Two cabinet doors meet in the middle of a microwave-screened front. This part closes the upright gap between them. It belongs to the door that opens first.

Datum: that door's hinge line (u = 0) and its outer face (height 0).
- The door's sheet ends at u = 633, the other door's begins at 637.
- The other door carries a flat border 1.5 thick from 637 to 649. Beyond 649 a ridge rises. Touch neither.
- Level borders on the first door end at u = 600.
- The door is 1164 high. A frame rail, flush with the door's face, begins 3 above its top; that slit must be covered too.
- No straight line of sight may remain through the gap, and the part must not bow away from the door.
- Dry indoor air, bare metal for earthing. Ten a year.

The part has to reach over a neighbour that it never touches, so it is a stepped strip, cut by laser from 1.5 aluminium sheet and folded on the brake. Ten a year pay for no rolling tool.

- It starts at u = 600, against the level borders, with a 9 wide foot for spot welds.
- A ridge 5 high follows. It stiffens a strip that is 1174 long and would otherwise bow.
- The far lip runs 2 above the door's face to u = 647. It laps the other door by 10 and clears its 1.5 border by 0.5. It also ends 2 short of the ridge there.
- The length is the door's 1164 plus 10 at the top, which covers the 3 slit and laps the rail by 7.
- Inside bend radii equal the thickness, and the corners are rounded by 2 for the operator's hands.

The model, in CadQuery:

```python
"""Upper cover strip."""

import math

import cadquery as cq

BAR = 40  # slot 8 profile
WIDTH = 1350
HEIGHT = 2530
SIDE = WIDTH / 2
INSIDE = SIDE - BAR
DOOR_H = 1164
UPPER_DOOR_Z = 1905
STRIP_T = 1.5
RIDGE_H = 5
COVER_RISE = 2
SHORT_LAP_END = 600
COVER_END = INSIDE + 12
UPPER_COVER_SECTION = [(SHORT_LAP_END, 0), (609, 0), (616, RIDGE_H), (626, RIDGE_H), (634, COVER_RISE), (COVER_END, COVER_RISE)]
UPPER_COVER = (UPPER_DOOR_Z - DOOR_H / 2, HEIGHT - BAR + 7)
section = UPPER_COVER_SECTION
ends = UPPER_COVER

INNER_R = 1.5 * STRIP_T - STRIP_T / 2
OUTER_R = 1.5 * STRIP_T + STRIP_T / 2

# Flat and sloping runs alternate, so each bend is mitred at half the slope
slopes = [math.atan2(v2 - v1, u2 - u1) for (u1, v1), (u2, v2) in zip(section, section[1:])]
lower = [section[0]]
upper = [(section[0][0], section[0][1] + STRIP_T)]
bends = []
for (u, height), before, after in zip(section[1:-1], slopes, slopes[1:]):
    lean = STRIP_T / 2 * math.tan((before + after) / 2)
    lower.append((u + lean, height))
    upper.append((u - lean, height + STRIP_T))
    turns_up = after > before
    bends.append((lower[-1], OUTER_R if turns_up else INNER_R))
    bends.append((upper[-1], INNER_R if turns_up else OUTER_R))
lower.append(section[-1])
upper.append((section[-1][0], section[-1][1] + STRIP_T))

strip = (
    cq.Workplane("XZ")
    .polyline(lower + upper[::-1])
    .close()
    .extrude((ends[1] - ends[0]) / 2, both=True)
)

for (x, z), radius in bends:
    strip = strip.edges("|Y").edges(cq.selectors.NearestToPointSelector((x, 0, z))).fillet(radius)

# Outer corners of the strip
strip = strip.edges("|Z").fillet(2)

result = strip
```
